- One of two arms that carry the idler wheel of a rubber track and pass its load to a sliding fork.
- Datum: the idler's axis at the track's middle; x outward to the left, y forward, z up, in mm.
- The axle has an M10 thread on its axis. On one track its end is 25 in diameter and lies at x = 70; on the other it is 20 in diameter and stops 0.5 short, inside a sleeve 25 in diameter that ends at x = 70 and is clamped against this arm. It joins this arm stiffly to the one opposite.
- The arm is joined to the front face of a 12 thick steel plate at y = -148, which reaches to x = 48 and from z = -23 to 77.
- Idler: 140 in diameter, its side at x = 67.
- The track wraps the idler at a radius of 70 and reaches to x = 90. Its lower run lies at z = -70; its upper run climbs rearward at 15°.
- Load: 6.2 kN rearward when a stone drives the idler back to its stop.
- Mud and grit. 300 a year.

The axle's end lies 70 mm out and the plate behind reaches only 48, so the arm has to step inward. I cut it from 6 mm S355 and make the step with one 45° bend, 111 mm behind the axle, well clear of the wheel.

The step is what loads it. The force runs about 34 mm beside the weld: 6.2 kN × 34 mm = 210 N·m. On the 88 mm high rear edge that would be about 400 MPa, more than the steel's yield, if the arm stood alone. The axle holds its front end straight, so the bending is shared between both ends and roughly halves.

The rear edge meets the plate 6 mm inside its side, which leaves room for a fillet weld. That weld alone won't hold: the load presses the arm's outer side onto the plate and pulls the inner side away, which opens the weld at its root. On the inside the square-cut edge leaves a 45° groove, 4 mm wide at its mouth, and this must be welded full over the whole 88 mm too. In front the outline stays within 51 mm of the axis, so the track passes with about 20 mm to spare. The axle hole is 11 mm.

The model, in FreeCAD:

```python
"""Left fork cheek. Here x runs to the right from the track's middle, so the arm lies at negative x; the idler's axis is at y = 1153, z = 107."""

import math
import FreeCAD as App
import Part
from FreeCAD import Vector

X = Vector(1, 0, 0)
BEND_R = {1: 1, 1.5: 1.5, 2: 2.5, 3: 4, 4: 5, 5: 6, 6: 8}  # inside radius for each sheet thickness
CLEAR = {3: 3.4, 4: 4.5, 5: 5.5, 6: 6.6, 8: 9, 10: 11, 12: 13.5, 16: 17.5}  # clearance holes
TRACK_X = 625
TRACK_T = 19
LUG_H = 18
GROUND = TRACK_T + LUG_H  # running face of the lower run
IDLER_D = 140
IDLER = (1153, GROUND + IDLER_D / 2)
OUTER_X = 695
FORK_T = 6
FORK_BACK = 1005
FORK_KNEE = 1042
FORK_CHEEK = [(FORK_KNEE, 62), (IDLER[0] + 6, 66), (IDLER[0] + 41, 136), (1060, 173), (FORK_KNEE, 173)]

AXLE_OUT = OUTER_X - TRACK_X


def polygon_face(corners):
    return Part.Face(Part.makePolygon([*corners, corners[0]]))


def make_right_fork_cheek():
    run = FORK_KNEE - FORK_BACK - FORK_T / math.sqrt(2)
    radius = BEND_R[FORK_T]
    back = radius * math.tan(math.radians(45) / 2)
    bend_y = FORK_KNEE + back
    top = FORK_CHEEK[-1][1]

    # flat cheek, from the bend forwards
    (y0, z0), (y1, z1) = FORK_CHEEK[:2]
    cheek_low = z0 + (z1 - z0) * back / (y1 - y0)
    outline = [(bend_y, cheek_low), *FORK_CHEEK[1:-1], (bend_y, top)]
    cheek = polygon_face([Vector(AXLE_OUT, y, z) for y, z in outline]).extrude(X * FORK_T)

    # flange, turned inwards by 45 degrees
    n1 = Vector(1, -1, 0).normalize()
    step = back / math.sqrt(2)
    flange_low = z0 + (85 - z0) * step / run
    flange = polygon_face([
        Vector(AXLE_OUT - step, FORK_KNEE - step, flange_low),
        Vector(AXLE_OUT - step, FORK_KNEE - step, top),
        Vector(AXLE_OUT - run, FORK_KNEE - run, top),
        Vector(AXLE_OUT - run, FORK_KNEE - run, 85),
    ]).extrude(n1 * FORK_T)

    # bend between them
    centre = Vector(AXLE_OUT - radius, bend_y, flange_low)
    middle = (X + n1).normalize()
    inner = [centre + n * radius for n in (X, middle, n1)]
    outer = [centre + n * (radius + FORK_T) for n in (X, middle, n1)]
    profile = Part.Wire([
        Part.Arc(*inner).toShape(),
        Part.LineSegment(inner[2], outer[2]).toShape(),
        Part.Arc(outer[2], outer[1], outer[0]).toShape(),
        Part.LineSegment(outer[0], inner[0]).toShape(),
    ])
    bend = Part.Face(profile).extrude(Vector(0, 0, top - flange_low))

    part = cheek.multiFuse([bend, flange]).removeSplitter()
    hole = Part.makeCylinder(CLEAR[10] / 2, 2 * FORK_T, Vector(AXLE_OUT - FORK_T, *IDLER), X)
    return part.cut(hole)


shape = make_right_fork_cheek()

result = shape.mirror(Vector(0, 0, 0), X)
Part.show(result)
```
